At the back of a crawling toy a small undriven wheel is fixed to the end of its axle, and also keeps the axle from sliding out. Design that wheel.

The axle is a steel pin. From a shoulder outward it is 1.2 mm across, knurled to 1.35 mm over the crests, and 2 mm long. The plastic carrier that it turns in has its side face 0.15 mm inward of the shoulder, and the wheel must not press on it.

The tyre is a bought O-ring with a 5 mm bore and a 1.5 mm cord. It gets side forces each time the toy changes direction, and has to stay on. The finished wheel should be about 8 mm across.

If a child leans on the toy while it is tilted, this wheel alone may carry 13 N. Household dust; 200,000 a year.

The fit on the pin decides the material: the wheel must hold by a press fit for years and not crack. Acetal is tough enough, and moulds well at this size.

The bore is 1.185 mm, snug on the plain tip, so the knurl bites in. The wheel is 2 mm wide and uses the tip's whole length. Pressed against the shoulder, it stands 0.15 mm off the carrier without any gauge. Both mouths of the bore have a 0.08 mm chamfer, so it can go on either way round.

A round groove, 5.16 mm at its bottom, stretches the O-ring by about 3 %. The body is 5.9 mm across, so the cord sits 0.37 mm deep between two lands of about 0.35 mm. These hold it against side forces, while rubber alone touches the floor. The mould parts along the axis, because the groove can't be drawn off endways.

The model, in FreeCAD:

```python
"""Fast wheel."""

import FreeCAD as App
import Part
from FreeCAD import Vector

TIP_D = 1.2
PRESS_FIT = 0.015  # under the plain tip; the crests of its knurl, 1.35 across, bite in and hold it, and are not drawn
PRESS_D = TIP_D - PRESS_FIT
RING_CORD = 1.5
REAR_WHEEL_D = 5.9
REAR_WHEEL_WIDTH = 2
GROOVE_D = 5.16
bore = PRESS_D

part = Part.makeCylinder(REAR_WHEEL_D / 2, REAR_WHEEL_WIDTH, Vector(0, 0, -REAR_WHEEL_WIDTH / 2))
part = part.cut(Part.makeTorus((GROOVE_D + RING_CORD) / 2, RING_CORD / 2))
part = part.cut(Part.makeCylinder(bore / 2, 10, Vector(0, 0, -5)))
bore_edges = [
    e for e in part.Edges
    if isinstance(e.Curve, Part.Circle) and abs(e.Curve.Radius - bore / 2) < 1e-6
]
part = part.makeChamfer(0.08, bore_edges)

result = part
Part.show(result)
```
